This tube joins the hip drive to the thigh link on the right leg of a walking exoskeleton. Distances run down the leg from the hip drive's end face.

- Above: a slit clamp barrel, bore 30 mm, grips it from 26 to 75 mm. At 36 mm a hardened 6 mm m6 pin must be pressed in, pointing at the wearer but turned 12.5° to the rear. It limits the toe-out in the barrel's window.
- Below: the link has a channel 31.95 mm wide, whose floor lies 15.4 mm from the tube's axis on the wearer's side. Two M5 screws, 36 mm apart, come through that floor. The thigh must set to nine lengths in steps of 9 mm, with the upper screw between 87 and 159 mm.

Expect 56 N m of bending and 60 N m of twist. Weight counts. Ten a year.

Nine settings for a pair of screws 36 mm apart need thirteen holes at 9 mm pitch, from 87 to 195 mm. The threads have to sit in the tube itself, so I take thick 6061 tube, 31.75 across with a 6.35 wall. A flat 0.5 mm deep seats it on the channel floor and leaves 5.85 mm of M5 thread.

The upper end is turned to a 29.98 mm journal, and its shoulder meets the barrel's end at 75 mm. No thread is needed up there, so the bore opens to 25 mm to save weight. That leaves a 2.5 mm wall: 56 N m over 1,370 mm³ is 41 MPa, and 60 N m of twist over twice that modulus adds 22 MPa of shear. Together they come to 56 MPa (√(41² + 3 × 22²)), which 6061 bears easily.

The pin's hole is 5.98 mm and passes both walls, so the pin is held at two places. The whole is 176 mm long, turned, milled along the flat, drilled, reamed for the pin, tapped and anodised.

CAD program (FreeCAD, mm):

```python
"""Right thigh tube."""

import FreeCAD as App
import Part
from FreeCAD import Vector

RIGHT = -1
SWIVEL_RANGE = (-5, 30)
FIT = 0.02  # off a shaft that slides into its seat
PRESS = 0.02  # off the reamed hole for a pressed dowel
LEAD = 0.5  # lead-in chamfer
TAIL_X = 118
SWIVEL_L = 75
JOURNAL_D, JOURNAL_BORE, SWIVEL_RELIEF = 30, (25, 78), (42, 26)  # the tube is drilled out as far as its threads, the barrel as far as its clamp
SWIVEL_PIN = (6, 40)
SWIVEL_PIN_X = 36
THIGH_TUBE, THIGH_TUBE_SPAN, TUBE_FLAT = (31.75, 6.35), (SWIVEL_RELIEF[1], 202), 0.5  # from the drive's end face
TUBE_SCREWS, LENGTH_PITCH, LENGTH_STEPS = (241, 277), 9, 4  # four steps each way make thighs of 384 to 456


def turned(profile):
    """The half section of a turned piece, to revolve about Z."""
    points = [Vector(d / 2, 0, z) for d, z in profile]
    return Part.Face(Part.makePolygon(points + points[:1]))


THIGH_BORE, LENGTH_TRAVEL = THIGH_TUBE[0] - 2 * THIGH_TUBE[1], LENGTH_STEPS * LENGTH_PITCH
THIGH_PROFILE = [
    (JOURNAL_BORE[0], THIGH_TUBE_SPAN[0]),
    (JOURNAL_D - FIT - 2 * LEAD, THIGH_TUBE_SPAN[0]),
    (JOURNAL_D - FIT, THIGH_TUBE_SPAN[0] + LEAD),
    (JOURNAL_D - FIT, SWIVEL_L),
    (THIGH_TUBE[0], SWIVEL_L),
    (THIGH_TUBE[0], THIGH_TUBE_SPAN[1] - LEAD),
    (THIGH_TUBE[0] - 2 * LEAD, THIGH_TUBE_SPAN[1]),
    (THIGH_BORE, THIGH_TUBE_SPAN[1]),
    (THIGH_BORE, JOURNAL_BORE[1] + 1.1),
    JOURNAL_BORE,
]
LENGTH_HOLE_Z = [x - TAIL_X for x in range(TUBE_SCREWS[0] - LENGTH_TRAVEL, TUBE_SCREWS[1] + LENGTH_TRAVEL + 1, LENGTH_PITCH)]


def swivel_pin(hand):
    """The stop pin's place in the thigh tube: it starts in the far wall and points at the wearer."""
    turn = App.Rotation(Vector(0, 0, 1), hand * sum(SWIVEL_RANGE) / 2) * App.Rotation(Vector(1, 0, 0), 90)
    return App.Placement(Vector(0, 0, SWIVEL_PIN_X), turn) * App.Placement(Vector(0, 0, 1 - JOURNAL_D / 2), App.Rotation())


hand = RIGHT

tube = turned(THIGH_PROFILE).revolve(Vector(0, 0, 0), Vector(0, 0, 1), 360)

# the flat that lies on the link
flat = Part.makeBox(THIGH_TUBE[0], 2 * TUBE_FLAT, THIGH_TUBE_SPAN[1],
                    Vector(-THIGH_TUBE[0] / 2, -THIGH_TUBE[0] / 2 - TUBE_FLAT, SWIVEL_L + 1))
tube = tube.cut(flat)

for z in LENGTH_HOLE_Z:
    tube = tube.cut(Part.makeCylinder(5 / 2, THIGH_TUBE[0] / 2, Vector(0, -THIGH_TUBE[0] / 2, z), Vector(0, 1, 0)))

pin = Part.makeCylinder((SWIVEL_PIN[0] - PRESS) / 2, 2 * SWIVEL_PIN[1], Vector(0, 0, -SWIVEL_PIN[1]))
tube = tube.cut(pin.transformed(swivel_pin(hand).toMatrix()))

result = tube
Part.show(result)
```
